This part sets and closes the overload valve of a hydraulic jack. Depths are from the face of the boss it sits in.

- Boss: a smooth 13 mm bore to 10.5 mm deep, then an M12 × 1 thread to 20.2 mm.
- Spring: 10 mm outside, 45 N/mm. Its end lies at 17.2 mm when it presses with the nominal 192 N.
- A 5.6 mm stem inside the spring strikes the same face, square on, after 1 mm of lift.
- The valve's seat is 1.6 mm across. Each valve is set on a test stand to 95.5 MPa and must then stay put.
- Oil behind the seat is at reservoir pressure and must not leak out.
- Nothing may stand out of the boss, where it could be knocked.
- Outdoors; 50,000 a year.

The spring's end at 17.2 mm and the boss's face limit the length: 16 mm puts the outer end 1.2 mm below the face. It is turned with a 5 mm hexagon key in a socket 4 mm deep, so nothing projects.

One turn moves the spring 1 mm, which changes the force by 45 N and the opening pressure by about 22 MPa. The fine pitch helps in setting it, but well under one turn inward is usable, because that takes up the stem's 1 mm of lift. Outward there is 1.2 mm, worth 54 N or 28% of the force. A spring 10% too strong needs 0.4 mm, which leaves the end 0.8 mm below the face. A 17 mm screw would have only 0.2 mm to give, and would then stand 0.2 mm out of the boss, where it could be knocked. Locking sealant then holds the thread.

The inner 8.5 mm is threaded, with a flat end for spring and stem. Above it a 12.9 mm head fills the smooth bore and carries an O-ring of 1.5 mm cord, clear of the thread. Reservoir pressure asks no more than that.

The forces are small, so C10C is strong enough. The screw is cold headed with its socket formed in the die, and thread and groove are rolled.

The model, in OpenSCAD:

```openscad
// Adjusting screw. Set on the test stand and locked with sealant.
// z runs outward from its inner end, which lies 17.2 mm below the boss's face

$fn = 96;
eps = 0.01;

ADJUSTER_M = 12;
ADJUSTER_PITCH = 1;
ADJUSTER_L = 16;  // the length leaves 1.2 mm to back it out
ADJUSTER_THREAD = 8.5;
ADJUSTER_BORE = 13;
KEY_AF = 5;
KEY_DEPTH = 4;

// Points of a square groove that is centred on z, going up.
function groove(outer, root, z, width) = [
    [outer / 2, z - width / 2],
    [root / 2, z - width / 2],
    [root / 2, z + width / 2],
    [outer / 2, z + width / 2]
];

ADJUSTER_RING = [ADJUSTER_BORE - 2.4, ADJUSTER_L - 3, 2.1];  // O-ring groove: root, height, width
ADJUSTER_HEAD = ADJUSTER_BORE - 0.1;
ADJUSTER_BLANK = ADJUSTER_M - 0.65 * ADJUSTER_PITCH;
ADJUSTER_NECK = [
    [ADJUSTER_BLANK / 2, ADJUSTER_THREAD + 1.5],
    [ADJUSTER_HEAD / 2, ADJUSTER_THREAD + 2.5]
];

// Turns a half section about z, from [radius, z] points.
module turned(points) {
    rotate_extrude() polygon(points);
}

module screw() {
    turned(concat(
        [
            [0, 0],
            [ADJUSTER_M / 2, 0],
            [ADJUSTER_M / 2, ADJUSTER_THREAD],
            [ADJUSTER_BLANK / 2, ADJUSTER_THREAD]
        ],
        ADJUSTER_NECK,
        groove(ADJUSTER_HEAD, ADJUSTER_RING[0], ADJUSTER_RING[1], ADJUSTER_RING[2]),
        [
            [ADJUSTER_HEAD / 2, ADJUSTER_L],
            [0, ADJUSTER_L]
        ]
    ));
}

module key() {
    translate([0, 0, ADJUSTER_L - KEY_DEPTH])
        cylinder(h = KEY_DEPTH + eps, d = KEY_AF / cos(30), $fn = 6);
}

difference() {
    screw();
    key();
}
```
